At the tip of a lamp arm, a small block turns the wires upwards and carries the lamp holder. The datum is the arm tube's centre line and the holder's upright axis, which cross.

- Arm: 10 mm tube with a 27-per-inch thread, entering from one side and ending 4 mm from the upright axis.
- Holder: stands on a threaded tube of the same size, which reaches down to 5.5 mm above the arm's centre line. A 15 mm toothed washer under the holder bites on the block's top, 9.5 mm above that line.
- A 25 N shove, 60 mm above the top, must not loosen the holder. Nor may a tight bulb turn it.
- Three wires, 4.8 mm across in their sleeve, are drawn round the corner by hand, through an opening below. A 1/2-40 plug with a 15.5 mm head and a 4 mm shank closes it.
- Indoors, painted.
- 20,000 a year.

Three threaded holes meet in this block, so it is turned from 17 mm brass bar, which taps cleanly and solders well to the arm. The diameter just covers the plug's 15.5 mm head and the 15 mm washer.

It is 19 mm high. A 9.1 mm bore, the tapping size for the holder's tube, runs right through and gives the wires their way up. The top is threaded 5.5 mm deep for a 4 mm grip. The shove puts 1.5 N m on that thread, about 5 MPa. Thread-locking compound and the toothed washer hold it against a tight bulb.

Below, the bore widens to 12.1 mm for 6 mm, so a hook can guide the wires round the corner before the plug goes in. Its countersunk mouth starts the plug.

The holder's tube ends 0.5 mm above the arm tube, so both can be screwed home. The arm is soldered in, and the block is painted after that.

The model, in FreeCAD:

```python
"""End block."""

import math

import FreeCAD as App
import Part
from FreeCAD import Vector

IPS = (10, 0.941)  # 1/8-27 IPS (NPSM) straight lamp pipe thread, major 9.91 to 10.08: arm tube and holder's tube
PLUG_THREAD = (12.7, 0.635)  # 1/2-40
BODY_D, BODY_H, EDGE = 17, 19, 0.4
IPS_DRILL, DRILL_POINT, TAP_ROOM = 9.1, 118, 1.5
TAP_THROUGH = 1
PLUG_BORE, PLUG_BORE_L, PLUG_TAP_L, PLUG_MOUTH = 12.1, 6, 5, 14.4
BLOCK_TAP_L = 5.5


def tan(degrees):
    return math.tan(math.radians(degrees))


def knuckle(tap_end):
    """A length of bar about z, with the tapped side hole for the arm tube on +x."""
    drill_end = tap_end - TAP_ROOM
    points = [
        Vector(drill_end - IPS_DRILL / 2 / tan(DRILL_POINT / 2), 0, 0),
        Vector(BODY_D, 0, 0),
        Vector(BODY_D, IPS[0] / 2, 0),
        Vector(tap_end, IPS[0] / 2, 0),
        Vector(tap_end, IPS_DRILL / 2, 0),
        Vector(drill_end, IPS_DRILL / 2, 0),
    ]
    profile = Part.Face(Part.makePolygon(points + points[:1]))
    side_hole = profile.revolve(Vector(0, 0, 0), Vector(1, 0, 0), 360)

    bar = Part.makeCylinder(BODY_D / 2, BODY_H, Vector(0, 0, -BODY_H / 2))
    rims = [e for e in bar.Edges if isinstance(e.Curve, Part.Circle)]
    return bar.makeChamfer(EDGE, rims).cut(side_hole)


def plug_seat(body, depth=PLUG_BORE_L):
    """The tapped wiring hole in a knuckle's lower end."""
    bottom = Vector(0, 0, -BODY_H / 2)
    bore = Part.makeCylinder(PLUG_BORE / 2, depth, bottom)
    thread = Part.makeCylinder(PLUG_THREAD[0] / 2, PLUG_TAP_L, bottom)
    mouth_depth = (PLUG_MOUTH - PLUG_THREAD[0]) / 2 / tan(90 / 2)
    mouth = Part.makeCone(PLUG_MOUTH / 2, PLUG_THREAD[0] / 2, mouth_depth, bottom)
    return body.cut(bore).cut(thread).cut(mouth)


top = Vector(0, 0, BODY_H / 2)
down = Vector(0, 0, -1)
result = (
    plug_seat(knuckle(TAP_THROUGH))
    .cut(Part.makeCylinder(IPS_DRILL / 2, BODY_H, top, down))
    .cut(Part.makeCylinder(IPS[0] / 2, BLOCK_TAP_L, top, down))
    .removeSplitter()
)
Part.show(result)
```
